Coolant must not creep in under a motor's power socket, and the leads must not chafe where they pass through the aluminium wall. One piece should see to both.

Datum: the socket's centre on the housing's flat, x to the motor's rear, y up.
- Socket: in its underside a rebate of 16.8 x 18.6 mm, 1.15 deep, round a deeper hollow of 12.8 x 14.6.
- Housing: lead window 6.2 x 14.2 mm, corners R1.5, centred on x = 3.3. It narrows inward by 4° a side; the wall is 2.25 mm thick at its thinnest.
- An earth boss 5.5 mm across, its top free of paint, stands on the painted flat at (−3.4, −3.8). A fork of two ribs, each 1.3 x 1.8 mm and 1.8 mm high, at (−5.1, 0.1) and (−1.7, 0.1), keeps its lug from turning. The lead from the lug runs toward +y and must touch bare metal only at the boss.
- Leads: four, each 1.3 mm thick. The earth lead goes in and comes back out, so five strands lie side by side along y.

IP67, hot motor, oily coolant. 30,000 a year.

Heat and oil together point to FKM, and pressing it in a mould lets seal and sleeve be one piece, so neither can be left out on its own.

The seal is a round cord of 1.5 mm on a rounded rectangle, 14.8 x 16.6 mm along its middle. The 1.15 mm rebate squeezes it by 23%, and there is 0.25 mm of room on either side for it to spread.

A flat web, 0.8 mm thick, spans the inside of the cord and carries the sleeve. The sleeve has the window's outline and 4° taper and is 2.25 mm long, so it ends flush with the wall where that is thinnest. With 0.85 mm walls it leaves an opening of 4.5 x 12.5 mm level with the flat; the five strands take 6.5 mm of its length.

A slot 5.8 mm wide through the web clears the earth boss, the fork and the lug's lead, so no rubber gets under the earth joint.

The part in build123d (millimetres):

```python
"""Power gasket. x and y run as in the brief; z points out of the flat, and z = 0 is the cord's mid-height, 0.575 mm above the flat."""

import math
from build123d import *

FRAME = 80
REGISTER_D = 75.5
POWER_Z = 75.7
POWER_HOLLOW = (12.8, 14.6)
WINDOW = (6.2, 14.2)
WINDOW_Z = 79
WINDOW_DRAFT = 4
WAY_R = 1.5
EARTH_AT = (-3.4, -3.8)
EARTH_BOSS_D = 5.5
GASKET_CORD = 1.5
GASKET_SEAT = 1.15
GASKET_PLAY = 0.25
SLEEVE_T = 0.8


def tan(degrees):
    return math.tan(math.radians(degrees))


def rounded_path(corners, closed=False):
    """Lines and arcs through corners, each a place and the radius that rounds it."""
    spots, edges, ends = [Vector(place) for place, _ in corners], [], []
    for k, (spot, (_, radius)) in enumerate(zip(spots, corners)):
        if not radius:
            ends.append((spot, spot))
            continue
        back, ahead = (spots[k - 1] - spot).normalized(), (spots[(k + 1) % len(spots)] - spot).normalized()
        leg = radius / tan(back.get_angle(ahead) / 2)
        ends.append((spot + back * leg, spot + ahead * leg))
    for k, (enter, leave) in enumerate(ends):
        if corners[k][1]:
            edges.append(Edge.make_tangent_arc(enter, spots[k] - enter, leave))
        if closed or k + 1 < len(ends):
            edges.append(Edge.make_line(leave, ends[(k + 1) % len(ends)][0]))
    return Wire(edges)


def outline(corners, plane=Plane.XY):
    """A face on plane, from corners (x, y) or (x, y, radius) that run anticlockwise."""
    return plane * Face(rounded_path([((c[0], c[1], 0), c[2] if len(c) > 2 else 0) for c in corners], closed=True))


def oblong(size, radius, z=0, grow=0, at=(0, 0)):
    """A rectangle with round corners at height z, grown on every side."""
    x, y = size[0] / 2 + grow, size[1] / 2 + grow
    return outline([(at[0] + i * x, at[1] + j * y, radius) for i, j in ((1, 1), (-1, 1), (-1, -1), (1, -1))], Plane.XY.offset(z))


def gasket(hollow, way, draft, length, at=(0, 0)):
    """A round cord that seals a socket's hollow, and on a web inside it a sleeve that lines the leads' way through the metal."""
    with BuildPart() as frame:
        field, seat = oblong(hollow, 1.4, grow=GASKET_PLAY + GASKET_CORD / 2), -GASKET_SEAT / 2
        middle = field.outer_wire()
        with BuildSketch(Plane(origin=middle @ 0, z_dir=middle % 0)):
            Circle(GASKET_CORD / 2)
        sweep(path=middle)
        extrude(Pos(0, 0, seat) * field, amount=SLEEVE_T)
        extrude(oblong(way, WAY_R, seat, at=at), amount=-length, taper=draft)
        extrude(oblong(way, WAY_R - SLEEVE_T, seat + SLEEVE_T, -SLEEVE_T, at), amount=-SLEEVE_T - length, taper=draft, mode=Mode.SUBTRACT)
    return frame.part


frame = gasket(POWER_HOLLOW, WINDOW, WINDOW_DRAFT, (FRAME - REGISTER_D) / 2, (WINDOW_Z - POWER_Z, 0))
with BuildPart() as part:
    add(frame)
    # The web leaves room for the earth screw's boss, the fork and the lug's lead
    with BuildSketch():
        with Locations((EARTH_AT[0], 0)):
            SlotCenterToCenter(2 * abs(EARTH_AT[1]), EARTH_BOSS_D + 0.3, rotation=90)
    extrude(amount=GASKET_CORD, both=True, mode=Mode.SUBTRACT)

result = part.part
```
